- This is the front wall of a drone's battery bay, and the pack's forward stop.
- Datum: middle of the wall's lower edge, on the deck's top face.
- Deck below, 3 mm thick, and lid above, 2 mm thick, with 105 mm between them. Each has two slots of 24.2 x 2.2 mm, centred 45 mm to either side.
- Side walls: inner faces 94 mm to either side.
- The pack weighs 6.5 kg and lies flat against the wall. Its case is 186 mm wide and 97 mm high.
- Load: the pack's full weight, 64 N, when the aircraft is tipped on its nose.
- Nothing may stand out under the deck or above the lid.
- Damp air, -10 to 40 °C; 200 a year.

The wall only has to stop the pack and locate itself between deck and lid. I rout it from 2 mm phenolic laminate. The sheet is light, and it insulates beside a battery.

If the pack's 64 N are spread over the 105 mm between deck and lid, the moment is 64 x 105 / 8 = 840 N mm. On a section 188 mm wide and 2 mm thick that is about 7 MPa, so no ribs are needed.

Four tabs, 24 mm wide, enter the slots with 0.2 mm of play. They are 3 mm long below and 2 mm above, so they end flush. The lid traps the wall, which therefore needs no screws or brackets.

The router leaves a round corner at the foot of each tab, which would keep the wall from seating. A 3 mm relief hole at each side of each tab clears it. The width is 187.6 mm, 0.2 mm short of each side wall.

The model, in CadQuery:

```python
"""Box front."""

import cadquery as cq

PLATE_T = 3
BOX_X = 94
BOX_H = 105
WALL_T = 2
FRONT_TABS = (-45, 45)
TAB_L = 24
TAB_RELIEF = 3

end = BOX_X - 0.2
tabs = FRONT_TABS

piece = (
    cq.Workplane("XY")
    .moveTo(0, BOX_H / 2)
    .rect(2 * end, BOX_H)
    .extrude(WALL_T)
    .pushPoints([(x + s * (TAB_L + TAB_RELIEF) / 2, level) for x in tabs for s in (1, -1) for level in (0, BOX_H)])
    .circle(TAB_RELIEF / 2)
    .cutThruAll()
)

lower_tabs = (
    cq.Workplane("XY")
    .pushPoints([(x, -PLATE_T / 2) for x in tabs])
    .rect(TAB_L, PLATE_T)
    .extrude(WALL_T)
)
upper_tabs = (
    cq.Workplane("XY")
    .pushPoints([(x, BOX_H + WALL_T / 2) for x in tabs])
    .rect(TAB_L, WALL_T)
    .extrude(WALL_T)
)

result = piece.union(lower_tabs).union(upper_tabs)
```
